- The rod carries the pull of a scale's base levers up through its column to a lever in the head.
- Datum: the lower knife edge. The upper one is 1,111 mm straight above it.
- A stirrup hangs on each knife, its bridge 24 mm from the edge towards the rod. Bridges are 9 mm wide and 2 mm thick, between cheeks 6.5 mm apart. Each lever reaches 12 mm from its knife edge towards the bridge.
- The two levers lie at right angles to each other, and so do their stirrups.
- The column's bore is 47.8 mm. The rod is fed in from below and must never rub.
- Pull: up to 110 N.
- Each stirrup is slipped on from the side, and must stay on when the scale is carried.
- Dry air, no oil; 2,000 a year.

At 110 N a 5 mm wire is ample: over its 1,013 mm straight length it stretches 110 x 1,013 / (19.6 x 210,000) = 0.03 mm. So the rod is one piece of S355 wire with a hook bent at each end, zinc plated.

The hooks are turned 90 degrees to each other to suit the stirrups. Each curl has a 6.5 mm inside radius and seats on both edges of its bridge. A counter-bend puts the shank in line with the curl's centre, so the rod hangs straight. The bend at the curl's side adds 110 x 9 / 12.3 = 80 MPa.

The tails start open and level. They then reach 19 mm from the axis, inside the 23.9 mm radius of the bore, so the rod passes up the column. Once the stirrups are on, each tail is bent shut. If the rod shifts when the scale is carried, the curl meets the lever after 5.2 mm, and the tail still reaches 2.5 mm past the bridge.

CAD program (CadQuery, mm):

```python
"""Draft rod. The origin is the centre of the upper curl, 1,082.3 mm above the lower knife edge."""

from math import cos, radians, sin, sqrt
import cadquery as cq

LEVER_DROP = 24
BRIDGE_W = 9
WIRE_D, CURL_R, CURL_LEAN = 5, 9, 30
NOSE_Z = 32
HEAD_LEVER_Z = 1143
CURL_SEAT = sqrt((CURL_R - WIRE_D / 2) ** 2 - (BRIDGE_W / 2) ** 2)  # stirrup's bridge to curl's centre
CURL_SLANT = CURL_R * (2 * cos(radians(CURL_LEAN)) - 1) / sin(radians(CURL_LEAN))
CURL_H = 2 * CURL_R * sin(radians(CURL_LEAN)) + CURL_SLANT * cos(radians(CURL_LEAN))
CURL_DROP = LEVER_DROP + CURL_SEAT
ROD_HOOK_Z = HEAD_LEVER_Z - CURL_DROP
ROD_L = ROD_HOOK_Z - NOSE_Z - CURL_DROP  # between the curls' centres
TAIL = 5


def on_bend(x, z, angle):
    """A point on a bend about (x, z), the angle taken from +x."""
    return x + CURL_R * cos(radians(angle)), z + CURL_R * sin(radians(angle))


# up the tail, over the curl's eye, then down the slant and back into line with the rod
path = (
    cq.Workplane("XZ")
    .moveTo(-CURL_R, -TAIL)
    .lineTo(-CURL_R, 0)
    .threePointArc(on_bend(0, 0, (180 - CURL_LEAN) / 2), on_bend(0, 0, -CURL_LEAN))
    .lineTo(*on_bend(CURL_R, -CURL_H, 180 - CURL_LEAN))
    .threePointArc(on_bend(CURL_R, -CURL_H, 180 - CURL_LEAN / 2), (0, -CURL_H))
)
curl = cq.Workplane("XY", origin=(-CURL_R, 0, -TAIL)).circle(WIRE_D / 2).sweep(path)

# the lower curl is upside down and a quarter turn round from the upper one
lower_curl = curl.rotate((0, 0, 0), (1, -1, 0), 180).translate((0, 0, -ROD_L))

result = (
    cq.Workplane("XY", origin=(0, 0, -CURL_H))
    .circle(WIRE_D / 2)
    .extrude(-(ROD_L - 2 * CURL_H))
    .union(curl)
    .union(lower_curl)
)
```
